An electrical cabinet, 200 wide and 25 kg with its contents, stands on two supports, one behind the other and 180 apart, over a robot's steel base. Your part is that support; 200 a year.

The cabinet's floor is 130 above the base. Along one side the rim of its door hangs 5 below the floor, from 85 to 100 off the centre line. For each support it has two holes for M6 screws, 60 either side of the centre line. The base has two M8 threads at 110 either side, straight below the same cross line. They must be reachable from above with the cabinet in place.

A sensor's plug, 15 thick, lies along the centre line 40 above the base, and its cable goes up into the cabinet's floor. People lean on the cabinet: allow 200 N at its top, 620 above the base, from any side. The floor gets wet at times. The support is earthed from the base, through its screws.

The base's threads lie 10 mm outside the cabinet's sides, so a key comes straight down on them if the feet splay outward. That sets the outline: a bridge 164 wide on top, which clears the door's rim by 3, and two legs that spread to 244 at the bottom. The window between them is 85 high and lets the plug and cable through.

It is one piece of 4 mm S235, laser-cut and folded twice. The top flange and the feet both turn the same way, 45 wide, with all holes 28 from the upright's face. No welding is needed.

A push of 200 N along the line of the supports puts 200 × 620 / 180 = 690 N on one of them. With half the cabinet's weight that makes 810 N, 26 mm off the upright's middle. The push itself adds 100 N × 65 mm. Two strips, each about 55 wide, then see some 94 MPa. That leaves a good margin in S235. The part is small enough to tumble, and is then powder-coated. A spot 14 across is masked round the hole in each foot, so that the M8 screw's head seats on bare steel and earths the part.

CAD program (CadQuery, mm):

```python
"""Cabinet leg."""

import cadquery as cq

CLEAR = {3: 3.4, 4: 4.5, 5: 5.5, 6: 6.6, 8: 9, 10: 11, 12: 13.5}
DECK_Z = 85
BOXES = {"Cabinet": dict(z=215), "Supply box": dict(z=300)}
LEG_T, LEG_FLANGE, LEG_HOLE, LEG_TOP, LEG_BRIDGE, LEG_FOOT = 4, 45, 28, 60, 82, 110


def mirrored(points):
    return points + [(-x, y) for x, y in reversed(points)]


def channel(width, depth, t, length):
    """A U of sheet, bent at an inside radius of one thickness."""
    outside = (
        cq.Workplane("XY")
        .box(length, depth, width, centered=(True, False, False))
        .edges("|X and <Y")
        .fillet(2 * t)
    )
    inside = (
        cq.Workplane("XY", origin=(0, t, t))
        .box(length, depth, width - 2 * t, centered=(True, False, False))
        .edges("|X and <Y")
        .fillet(t)
    )
    return outside.cut(inside)


def leg_height(name):
    return BOXES[name]["z"] - DECK_Z


def leg_outline(name):
    """Two splayed legs under a bridge, seen along the base."""
    h, straight = leg_height(name), 3 * LEG_T
    points = mirrored([
        (LEG_TOP - 25, h - 45),
        (LEG_FOOT - 45, straight),
        (LEG_FOOT - 45, 0),
        (LEG_FOOT + 12, 0),
        (LEG_FOOT + 12, straight),
        (LEG_BRIDGE, h - straight),
        (LEG_BRIDGE, h),
    ])
    return (
        cq.Workplane("XZ")
        .polyline(points)
        .close()
        .extrude(-LEG_FLANGE)
        .edges("|Y")
        .filter(lambda e: abs(e.Center().z - (h - 45)) < 0.1)
        .fillet(10)
    )


def make_leg(name):
    h = leg_height(name)
    return (
        channel(h, LEG_FLANGE, LEG_T, 4 * LEG_FOOT)
        .intersect(leg_outline(name))
        # top
        .copyWorkplane(cq.Workplane("XY", origin=(0, 0, h)))
        .pushPoints([(k * LEG_TOP, LEG_HOLE) for k in (1, -1)])
        .hole(CLEAR[6], LEG_T)
        # feet
        .copyWorkplane(cq.Workplane("XY", origin=(0, 0, LEG_T)))
        .pushPoints([(k * LEG_FOOT, LEG_HOLE) for k in (1, -1)])
        .hole(CLEAR[8], LEG_T)
    )


result = make_leg("Cabinet")
```
